Behind the electronics cabinet of an orchard carrier, two horizontal members keep its back from shaking. Design that member; four are needed a year. Datum is the midpoint between two upright steel posts, each 40 mm square, whose facing sides are 810 mm apart. The cabinet's back lies in the plane of the posts' front faces, and a cover sheet closes off the plane of their rear faces, 40 mm behind. Three M6 studs come through the cabinet's back at -310, 0 and +310 mm and reach 12.5 mm into your part. They are screwed in from inside the cabinet, and nobody should have to reach behind it. Other supports carry the cabinet's weight. Yours takes up to 200 N square to the back as the tractor bounces. The stud rows of the two members must agree.

The space between the cabinet's back and the cover is 40 mm deep, so a 40 x 40 x 3 tube in S235 fills it and lies flush with the posts. It is sawn to 810 mm and welded between them.

Stiffness matters more than strength here. With 200 N at mid-span the tube bends 200 × 810³ / (48 × 210,000 × 97,000) = 0.1 mm, at about 8 MPa.

The studs turn in from the front and nobody can hold a nut, so the front face takes three M6 blind rivet nuts, 310 mm apart. Their 9 mm holes are countersunk to 11 mm, which sets the heads flush and lets the cabinet come up to the tube. I drill the holes after the frame is welded. Weld shrinkage would otherwise shift one row against the other, and the cabinet's holes might no longer meet all six. Powder coat protects the welded frame.

The part in CadQuery (millimetres):

```python
"""Cabinet rail."""

import cadquery as cq

LEFT = (-1, 0, 0)
REAR = (0, -1, 0)
RIVET_NUT = {5: (7, 9, 13, 8), 6: (9, 11, 15, 9)}  # shank, countersunk head, length, thread length
base_l = 980
tube_t, tube_r = 3, 4
post_w = 45
frame_w = 40
frame_l = base_l - 2 * post_w
span_l = frame_l - 2 * frame_w
mount_pitch = (310, 180)
mount_counts = (3, 2)


def tube(width, height, length):
    outer = cq.Workplane("XY").box(width, length, height).edges("|Y").fillet(tube_r)
    inner = (
        cq.Workplane("XY")
        .box(width - 2 * tube_t, length, height - 2 * tube_t)
        .edges("|Y")
        .fillet(tube_r - tube_t)
    )
    return outer.cut(inner)


def rivet_nut_hole(thread):
    return RIVET_NUT[thread][0], RIVET_NUT[thread][1], 90, tube_t


rail = (
    tube(frame_w, frame_w, span_l)
    .copyWorkplane(cq.Workplane(cq.Plane(origin=(-frame_w / 2, 0, 0), xDir=REAR, normal=LEFT)))
    .rarray(mount_pitch[0], mount_pitch[1], mount_counts[0], 1)
    .cskHole(*rivet_nut_hole(6))
)

result = rail
```
